Fit a filler to the tank of a spraying drone: it must join the neck for good, carry the strainer, and give the lid its hinge, latch and sealing edge. 1,000 a year; pesticide and fertiliser.

Origin: centre of the neck's opening, on its top face; y points to the hinge.

- Opening: 86 mm across, 136 mm along y, corner radius 32, in a 3.5 mm HDPE wall. Round it the neck's top is flat for about 4 mm at the narrowest, before its edge rounds off.
- Strainer: its 3 mm thick rim lies 3.3 mm inside the opening's outline, its basket 6.3 mm inside.
- Lid gasket: soft foam 3 mm thick, underside 13 mm up when shut, from 6.5 mm inside the outline to 3 mm outside. It should be squeezed by a third.
- Hinge: 3 mm screw at y = 90, 9 mm up. The lid's two ears lie 8 to 11 mm from the middle. The open lid needs a stop.
- Latch: a sprung tab, inner face at y = -82, with a window 12 mm wide from the top face to 4 mm up.

Only HDPE welds to an HDPE tank, and a weld can't work loose or leak as a gasket could, so the material is settled. Lugs, rim and ledge in one piece call for moulding.

A spigot 9 mm deep drops into the opening with 0.3 mm of play, and a 3 mm flange lies on the neck. The rim stands 14 mm above the neck. It sinks 1 mm into the 3 mm gasket, which is the third asked for.

The rim's wall is about 2.5 mm. Inside, a ledge 3 mm wide, 6 mm below the neck's top, carries the strainer's rim.

Behind, two lugs stand just outside the lid's ears with 0.3 mm of play. The flange runs on under them as a tongue 40 mm wide, on which the open lid comes to rest. In front, an 11 mm wide nose reaches 1.8 mm into the latch tab's window, and its sloped top pushes the tab aside as the lid shuts.

CAD program (CadQuery, mm):

```python
"""Filler collar."""

import cadquery as cq

NECK = (106, 156)
NECK_R = 42
FILLER = (86, 136)
COLLAR_T = 3

FILLER_R = NECK_R - (NECK[0] - FILLER[0]) / 2


def filler_outline(grow=0):
    return (
        cq.Sketch()
        .rect(FILLER[0] + 2 * grow, FILLER[1] + 2 * grow)
        .vertices()
        .fillet(FILLER_R + grow)
    )


FILLER_DRAFT, FILLER_END = 0.6, FILLER[1] / 2
COLLAR_GROW, COLLAR_SPIGOT, COLLAR_WALL, COLLAR_PLAY, RIM_Z = 13.5, 9, 3, 0.3, 14
LEDGE_Z = -6
LEDGE_W = 3
LID_PIVOT = (FILLER_END + 22, 9)
LID_LUG = (11.3, 14.8)
LID_KNUCKLE = 4.5
LID_PIN_D = 3.2
TONGUE = (40, 5)
CATCH_W = 11
CATCH_GROW = 15.8


def collar_mouth():
    return (
        cq.Workplane("XY", origin=(0, 0, LEDGE_Z))
        .placeSketch(filler_outline(-COLLAR_WALL))
        .extrude(RIM_Z - LEDGE_Z, taper=-FILLER_DRAFT)
    )


def knuckles():
    """The blanks of a pair of hinge ears."""
    x = (LID_LUG[0] + LID_LUG[1]) / 2
    return (
        cq.Workplane("XY", origin=(0, 0, COLLAR_T))
        .pushPoints([(x, LID_PIVOT[0]), (-x, LID_PIVOT[0])])
        .rect(LID_LUG[1] - LID_LUG[0], 2 * LID_KNUCKLE)
        .extrude(LID_PIVOT[1] + LID_KNUCKLE - COLLAR_T, taper=FILLER_DRAFT)
    )


ears = knuckles().edges("|X").edges(">Z").chamfer(2.5)

flange = cq.Workplane("XY").placeSketch(filler_outline(COLLAR_GROW)).extrude(COLLAR_T)
tongue = (
    cq.Workplane("XY", origin=(0, LID_PIVOT[0] + TONGUE[1] - 15, 0))
    .placeSketch(cq.Sketch().rect(TONGUE[0], 30).vertices().fillet(4))
    .extrude(COLLAR_T)
)

catch_y = -FILLER_END - CATCH_GROW
catch = (
    cq.Workplane("YZ")
    .polyline([
        (catch_y + 4, 0),
        (catch_y, 0),
        (catch_y, 0.6),
        (catch_y + 2, COLLAR_T),
        (catch_y + 4, COLLAR_T),
    ])
    .close()
    .extrude(CATCH_W / 2, both=True)
)

body = flange.union(tongue).union(ears).union(catch)
for height in (RIM_Z, -COLLAR_SPIGOT):
    body = body.union(
        cq.Workplane("XY")
        .placeSketch(filler_outline(-COLLAR_PLAY))
        .extrude(height, taper=FILLER_DRAFT)
    )

opening = (
    cq.Workplane("XY")
    .placeSketch(filler_outline(-COLLAR_WALL - LEDGE_W))
    .extrude(20, both=True)
)
lid_hinge_hole = (
    cq.Workplane("YZ", origin=(0, *LID_PIVOT))
    .circle(LID_PIN_D / 2)
    .extrude(LID_LUG[1] + 1, both=True)
)

result = body.cut(opening).cut(collar_mouth()).cut(lid_hinge_hole)
```
